- Takes one 909 A phase from a transformer bushing, through a wall, to a switchboard's bar.
- Datum: top of the tank cover, on the bushing's axis; x toward the tank's far side, z up.
- Start: a braided connector's flat end, 60 mm wide, from z = 400 to 460 mm, its contact face at x = 6 mm. It is brazed to the bar, without bolts.
- An insulating strip 10 mm thick ties four neighbouring risers, 150 mm apart, at z = 560 mm. Its M10 × 20 screws come from the +x side.
- Wall slot at x = −600 mm: 65 × 12 mm, centred near z = 669 mm.
- A current transformer with a window of 60.5 × 10.5 mm slips over the far end, to x = −745 mm.
- Finish: a crossing bar 60 mm wide at x = −915 mm, underside at z = 674 mm, with M12 bolts at (−929, −14) and (−901, 14). Tank and board may stand 2 mm out of place.
- Short-circuit peak 48 kA. 300 a year.

Slot and current transformer both want a plain flat section, so the whole bar is 60 × 10 mm ETP copper with nothing standing out. It carries 909 / 600 = 1.5 A/mm².

One bend is enough: up 269 mm from the connector, then level to x = −945 mm. Flat stock is bent with a 12 mm inner radius, drilled and tapped.

The level run's top lies at z = 674 mm, directly under the crossing bar. The two holes there are 16 mm for M12 bolts, which gives the 2 mm of adjustment each way. At one hole 440 mm² remains, or 2.1 A/mm².

The riser is tapped M10 at z = 560 mm, so the strip's screws need no nuts. A 48 kA peak at 150 mm spacing gives about 3.1 kN/m. Over the 600 mm to the wall that bends the bar edgewise to some 23 MPa.

CAD program (build123d, mm):

```python
"""Transformer bar W. Here z = 0 is the middle of the level run's thickness, 669 mm above the top of the tank cover; x = y = 0 is the bushing's axis."""

from math import acos, sin, tan
from build123d import *

def span(size, middle=0):
    return middle - size / 2, middle + size / 2


def row(count, pitch, middle=0):
    return [middle + (k - (count - 1) / 2) * pitch for k in range(count)]


def shifted(spots, u, v):
    return [(a + u, b + v) for a, b in spots]


SIDES = (-1, 1)
CUT = Mode.SUBTRACT
THROUGH = (-4000, 4000)
BASE_H = 140
BASE_WALL = 6
FLOOR_T = 3
FLOOR = BASE_H - BASE_WALL + FLOOR_T
POST_X = (-850, 730)
TX_X = sum(POST_X) / 2
LV_X = -1270
PAD_H = 24
BAR_W, BAR_T, BAR_R = 60, 10, 12  # LV main bars and their bend radius
BAR_Z = 1980
SKID = (120, 60, 6)
TANK_FLOOR_T = 6
BAND_H = 140
FIN_WALL_H = 830
RIM = (50, 100, 8)
GASKET_T, TANK_COVER_T = 6, 8
TANK_Z = SKID[1] + TANK_FLOOR_T
RIM_Z = TANK_Z + BAND_H + FIN_WALL_H + RIM[1]
COVER_Z = RIM_Z + GASKET_T + TANK_COVER_T
LV_BUSHING_X = -175
FLAG_T = 12
RAIL_HOLES = row(5, 120)
LAP_BOLTS = ((-14, -14), (14, 14))  # two M12 where bars cross
BRAID_SPAN = (280, 400)
BAR_SPACER_Z = 560
CROSSING_HOLE = 16
LINK_X = RAIL_HOLES[:0:-1]


def outline(*corners):
    """A sketch through corners (u, v) or (u, v, radius)."""
    points, turns = [Vector(c[0], c[1]) for c in corners], []
    for k, (corner, p) in enumerate(zip(corners, points)):
        if len(corner) == 2:
            turns.append((p,))
            continue
        back, on = (points[k - 1] - p).normalized(), (points[(k + 1) % len(points)] - p).normalized()
        half, r = acos(back.dot(on)) / 2, corner[2]
        turns.append((p + back * (r / tan(half)), p + (back + on).normalized() * (r / sin(half) - r), p + on * (r / tan(half))))
    with BuildSketch(mode=Mode.PRIVATE) as shape:
        with BuildLine():
            for k, turn in enumerate(turns):
                if (turns[k - 1][-1] - turn[0]).length > 1e-6:
                    Line(turns[k - 1][-1], turn[0])
                if len(turn) == 3:
                    ThreePointArc(*turn)
        make_face()
    return shape.sketch


def folded(t, *corners, r=None):
    """The section of a strip, t thick, bent along its middle line; the inner radius is r, t, or a corner's third number."""
    points, sides = [Vector(c[0], c[1]) for c in corners], {-1: [], 1: []}
    ways = [(b - a).normalized() for a, b in zip(points, points[1:])]
    for k, (corner, p) in enumerate(zip(corners, points)):
        a, b = ways[max(k - 1, 0)], ways[min(k, len(ways) - 1)]
        mitre = Vector(-a.Y - b.Y, a.X + b.X) * (t / 2 / (1 + a.dot(b)))
        inner = corner[2] if len(corner) == 3 else r or t
        for side in SIDES:
            q = p + mitre * side
            sides[side].append((q.X, q.Y, inner + t * (a.cross(b).Z * side < 0)) if 0 < k < len(ways) else (q.X, q.Y))
    return outline(*sides[-1], *sides[1][::-1])


def prism(sketch, between, plane=Plane.XY, mode=Mode.ADD):
    """Extrudes a sketch between two heights over a plane."""
    extrude(plane.offset(min(between)) * sketch, amount=abs(between[1] - between[0]), dir=plane.z_dir, mode=mode)


def rounds(d, between, spots=((0, 0),), plane=Plane.XY, mode=Mode.ADD):
    with BuildSketch(mode=Mode.PRIVATE) as shape:
        with Locations(*spots):
            Circle(d / 2)
    prism(shape.sketch, between, plane, mode)


def holes(d, spots=((0, 0),), between=THROUGH, plane=Plane.XY):
    rounds(d, between, spots, plane, CUT)


k = 1

crossing, cover = LV_X + LINK_X[k] - TX_X - LV_BUSHING_X, FLOOR + PAD_H + COVER_Z - BAR_Z
riser = (FLAG_T - BAR_T) / 2
with BuildPart() as bar:
    prism(folded(BAR_T, (riser, cover + BRAID_SPAN[1]), (riser, 0), (crossing - BAR_W / 2, 0), r=BAR_R), span(BAR_W), Plane.XZ)
    holes(10, [(0, cover + BAR_SPACER_Z)], plane=Plane.YZ)
    holes(CROSSING_HOLE, shifted(LAP_BOLTS, crossing, 0))

result = bar.part
```
